A small diaphragm air pump needs a frame that joins its motor to its diaphragm. Datum: centre of the motor's mounting face, shaft pointing down, x rearward.
- Motor: 24.4 mm across, with a 6 mm boss 1.2 mm high. M2 x 5 screws with 0.5 mm washers enter at y ±8.5; the motor's threads are 3 mm deep.
- A 6 mm eccentric, already on the shaft and 0.8 mm off its axis, must pass through from above.
- Diaphragm: axis along x, centred 10.5 mm below the datum. Its 18 mm rim must be clamped to 0.95 mm, with a 16 mm opening. Its clamping plane is at x -12.
- Two plates, 21 mm square, stack forward from that plane. Four 2.2 mm tapping screws at ±8 mm reach 5.8 mm past it.
- Load: 3.5 N to and fro between shaft and diaphragm, at up to 4,300 rpm.
- Inside width of the housing: 25 mm. Yearly need: 30,000.

Crank and diaphragm must keep their distance, so one ABS moulding holds both: a shelf for the motor and an upright plate for the diaphragm.

The shelf is about 2 mm thick, which lets the M2 x 5 screws reach 2.5 mm into the motor. Its hole is two overlapping 6.1 mm circles, 0.8 mm apart. One holds the motor's boss fore and aft, the way the pump pulls; the other lets the eccentric through, so the motor goes in with its crank already fixed. Sideways the boss could slide from one circle into the other, so there the M2 screws place the motor, within 0.1 mm in their 2.2 mm holes.

The pump's pull bends the shelf by 3.5 × 10.5 = 37 N mm. Across the holes about 12 mm of width is left, so the stress is 6 × 37 / (12 × 2²) = 5 MPa, low for ABS.

The upright is 3 mm thick. A recess 0.95 mm deep sets the squeeze on the rubber rim whatever the screws' torque. Four bosses, 6.5 mm long, give those screws their thread. The tool opens along the diaphragm's axis, and one slide forms the motor's seat.

The model, in CadQuery:

```python
"""Pump frame."""

import math

import cadquery as cq

PILOT = 1.7
PLATE = 21
CRANK = 0.8
CHAMBER_D = 16
RUBBER_D = 18
PUMP_SCREWS, MOTOR_SCREWS = [(x, y) for x in (-8, 8) for y in (-8, 8)], [(0, -8.5), (0, 8.5)]
MOTOR_SEAT = 6.1
MOTOR_HOLE = 2.2
SHELF_W = 23.4
BOSS_L = 6.5
SQUEEZED = 0.95

front = -12


def stack():
    """A workplane on the pump's side of the plate, looking into the frame."""
    return cq.Workplane("YZ", origin=(front, 0, -PLATE / 2))


def taper(r0, r1, length):
    return math.degrees(math.atan2(r0 - r1, length))


shelf_outline = (
    cq.Sketch()
    .polygon([
        (front, -SHELF_W / 2),
        (5, 0.2 - SHELF_W / 2),
        (5, SHELF_W / 2 - 0.2),
        (front, SHELF_W / 2),
        (front, -SHELF_W / 2),
    ])
    .vertices(">X")
    .fillet(2)
)
plate_outline = cq.Sketch().rect(PLATE, PLATE).vertices().fillet(1)

# the shelf's underside slopes by 1 in 100
underside = (
    cq.Workplane("XZ")
    .polyline([(-20, -2.2), (10, -1.9), (10, -5), (-20, -5)])
    .close()
    .extrude(SHELF_W, both=True)
)
shelf = cq.Workplane("XY", origin=(0, 0, -3)).placeSketch(shelf_outline).extrude(3).cut(underside)

plate = stack().placeSketch(plate_outline).extrude(3, taper=0.7)
bosses = stack().pushPoints(PUMP_SCREWS).circle(2.25).extrude(BOSS_L, taper=taper(2.25, 2.15, BOSS_L))
pilots = (
    stack()
    .pushPoints(PUMP_SCREWS)
    .circle(PILOT / 2 + 0.03)
    .extrude(BOSS_L, taper=taper(PILOT / 2 + 0.03, PILOT / 2 - 0.03, BOSS_L))
)
chamber = stack().circle(CHAMBER_D / 2).extrude(3)
rubber = stack().circle(RUBBER_D / 2 + 0.25).extrude(SQUEEZED)

motor_seat = cq.Workplane("XY").circle(MOTOR_SEAT / 2).extrude(-5)
motor_holes = cq.Workplane("XY").pushPoints(MOTOR_SCREWS).circle(MOTOR_HOLE / 2).extrude(-5)

result = (
    shelf.union(plate)
    .union(bosses)
    .cut(pilots)
    .cut(chamber)
    .cut(rubber)
    # holds the motor's boss fore and aft and lets the eccentric through
    .cut(motor_seat)
    .cut(motor_seat.translate((0, CRANK, 0)))
    .cut(motor_holes)
)
```
